- Right-hand front door of an outdoor switchgear cabinet. Shut, it traps the left door and the hinged roof.
- Datum: cabinet centre line, top of pad, front plane.
- Free opening: x = −29 (left door) to 1,057, height 30 to 1,183.
- Left door's lap: x = −29 to −6, height 60 to 1,150, 25 mm behind the front plane.
- Frame face: 34 mm behind, with a 6 mm bumper at x = 260 behind the door's top edge.
- Roof catch: x = 520, top at height 1,169, reaching forward to 12.5 mm behind the front plane.
- Hinges: axis at x = 1,046, 9 mm behind; fixed leaves 127 mm tall at heights 146 and 1,063. Opens 110°.
- Latch boss: 31.75 mm round, x = 44, height 1,116.
- Fault indicator: 60 mm round, to be seen at x = 964, height 1,049.
- Locked, withstands 670 N at a corner; IEEE C57.12.28.
- −40 to +40 °C. 1,500 a year.

This door holds two other parts shut, so its edges do most of the work. It is a pan of 3.04 mm mild steel, 1,079 × 1,140 mm, laser cut and then formed in a press that makes the flanges and the cross-break together.

The top flange is 28 mm deep. It meets the 6 mm bumper on the frame, and laps the roof catch by 15 mm, so the roof can't be opened. The flange at the seam is only 22 mm deep, because the left door's lap passes 25 mm behind the front plane; that leaves 3 mm between them.

A flat sheet this large would drum and buckle in and out. The cross-break raises its middle by 4 mm and stiffens it without added parts.

The hinge-side flange has two notches of 131 mm, 2 mm clear at each end of the fixed leaves. The boss gets a 32 mm hole. The indicator shows through a 76 mm square port with 28 mm corners, whose edge is broken by 0.25 mm. The corner pull is still to be tested.

The model, in CadQuery:

```python
"""Active switch door: the right-hand front door.

The origin is the middle of its face, on the front plane at x = 515.5 and height 605; +y points into the cabinet.
"""

import cadquery as cq

T = 3.04
BEND = 2 * T  # outside radius of a bend in 11 gauge
EDGE_BREAK = 0.25
WALL_H = 1175
DOOR_X, DOOR_BOTTOM, DOOR_DEPTH, SEAM_DEPTH = 1055, 35, 28, 22
SEAM_X = -24
CROWN = 4  # rise of the cross-break
DOOR_H, DOOR_MID = WALL_H - DOOR_BOTTOM, (WALL_H + DOOR_BOTTOM) / 2
DOOR_W = DOOR_X - SEAM_X
HINGE_L = 127
HINGE_H = (146, 1063)
PORT = 76
PORT_R = 28
PORT_X = 964
PORT_H = 1049
HEAD_X = 44
HEAD_H = 1116
BOSS_D = 31.75


def channel(plane, half, start, end, length):
    """A folded sheet with a flange at each side, start and end deep."""
    return (
        cq.Workplane(plane)
        .moveTo(-half, start)
        .lineTo(-half, BEND)
        .tangentArcPoint((BEND - half, 0), relative=False)
        .lineTo(half - BEND, 0)
        .tangentArcPoint((half, BEND), relative=False)
        .lineTo(half, end)
        .lineTo(half - T, end)
        .lineTo(half - T, BEND)
        .tangentArcPoint((half - BEND, T), relative=False)
        .lineTo(BEND - half, T)
        .tangentArcPoint((T - half, BEND), relative=False)
        .lineTo(T - half, start)
        .close()
        .extrude(length / 2, both=True)
    )


def cross_break(y):
    """A low pyramid with its base at y and its peak towards -y."""
    wide, high = DOOR_W - 2 * BEND, DOOR_H - 2 * BEND
    return (
        cq.Workplane("XY")
        .wedge(wide, CROWN, high, wide / 2, high / 2, wide / 2, high / 2, centered=(True, False, True))
        .rotate((0, 0, 0), (0, 0, 1), 180)
        .translate((0, y, 0))
    )


half_w, half_h = DOOR_W / 2, DOOR_H / 2
door_x = DOOR_X - half_w

leaf = channel("XY", half_w, SEAM_DEPTH, DOOR_DEPTH, DOOR_H - 2 * BEND)
leaf = leaf.union(channel("ZY", half_h, DOOR_DEPTH, DOOR_DEPTH, DOOR_W - 2 * BEND))
leaf = leaf.union(cross_break(0)).cut(cross_break(T))

hinge_notches = (
    cq.Workplane("YZ", origin=(half_w - T, 0, 0))
    .pushPoints([((BEND + DOOR_DEPTH) / 2, h - DOOR_MID) for h in HINGE_H])
    .rect(DOOR_DEPTH - BEND, HINGE_L + 4)
    .extrude(T)
)
leaf = leaf.cut(hinge_notches)

port_x, port_z = PORT_X - door_x, PORT_H - DOOR_MID
port = (
    cq.Workplane("XZ", origin=(0, T, 0))
    .center(port_x, port_z)
    .rect(PORT, PORT)
    .extrude(T + CROWN)
    .edges("|Y")
    .fillet(PORT_R)
)
leaf = leaf.cut(port)

# both rims of the port
reach = PORT / 2 + 1
leaf = (
    leaf.edges(
        cq.selectors.BoxSelector(
            (port_x - reach, -CROWN - 1, port_z - reach),
            (port_x + reach, T + 1, port_z + reach),
            boundingbox=True,
        )
    )
    .filter(lambda edge: edge.Length() > BEND)
    .chamfer(EDGE_BREAK)
)

boss = (
    cq.Workplane("XZ", origin=(0, T, 0))
    .center(HEAD_X - door_x, HEAD_H - DOOR_MID)
    .circle((BOSS_D + 0.25) / 2)
    .extrude(T + CROWN)
)
result = leaf.cut(boss)
```
